- Seals the connector plate at the rear of a robot's cast base against foam dust and splashes (IP54).
- Datum: centre of the plate, which is 440 × 140 mm with 8 mm corners.
- The opening in the casting behind it is 388 × 88 mm with 10 mm corners.
- Six M6 screws, at 0 and ±208 mm along and ±58 mm across, clamp the plate on steel rings, 10 mm outside and 4 mm long. These fix the gap at 4 mm.
- The casting's face is painted, not ground.
- The plate comes off for service and goes back on the same seal. Indoors, 5 to 40 °C.
- 40 a year.

Because the rings fix the gap, the thickness alone decides how far the seal is squeezed, and the material's firmness how hard it then presses. A 6 mm closed-cell foam sheet is squeezed to 4 mm, by a third, which follows an uneven painted face without bowing the plate. Solid rubber squeezed that far would bend the plate between its screws.

The outline matches the plate and the window matches the opening, so the land is 26 mm wide all round. The rings pass through 10.2 mm holes, 12 mm from the outer edge. About 7 mm of foam stays outside each hole and 9 inside, so the seal runs unbroken on both sides.

Forty pieces a year do not pay for a cutting die, so the sheet is laser-cut. It must be EPDM foam without chlorine: chloroprene and PVC foams give off hydrogen chloride under a laser, which harms the operator and the machine.

The part in FreeCAD (millimetres):

```python
"""Plate gasket."""

import FreeCAD as App
import Part
from FreeCAD import Vector

GASKET_T = 6
SPACER_RING = (6.4, 10)
PLATE_SIZE = (440, 140)
PLATE_RIM = 26
PLATE_SCREWS = [(x * (PLATE_SIZE[0] / 2 - 12), y * (PLATE_SIZE[1] / 2 - 12)) for x in (-1, 0, 1) for y in (-1, 1)]


def rounded_block(length, width, radius, thickness):
    """A block centred on Z, standing on XY, with rounded upright edges."""
    block = Part.makeBox(length, width, thickness, Vector(-length / 2, -width / 2, 0))
    uprights = [e for e in block.Edges if e.BoundBox.ZLength > thickness / 2]
    return block.makeFillet(radius, uprights)


thickness = GASKET_T

plate = rounded_block(*PLATE_SIZE, 8, thickness)
window = rounded_block(PLATE_SIZE[0] - 2 * PLATE_RIM, PLATE_SIZE[1] - 2 * PLATE_RIM, 10, thickness)
holes = [Part.makeCylinder(SPACER_RING[1] / 2 + 0.1, thickness, Vector(x, y, 0)) for x, y in PLATE_SCREWS]

result = plate.cut([window, *holes])
Part.show(result)
```
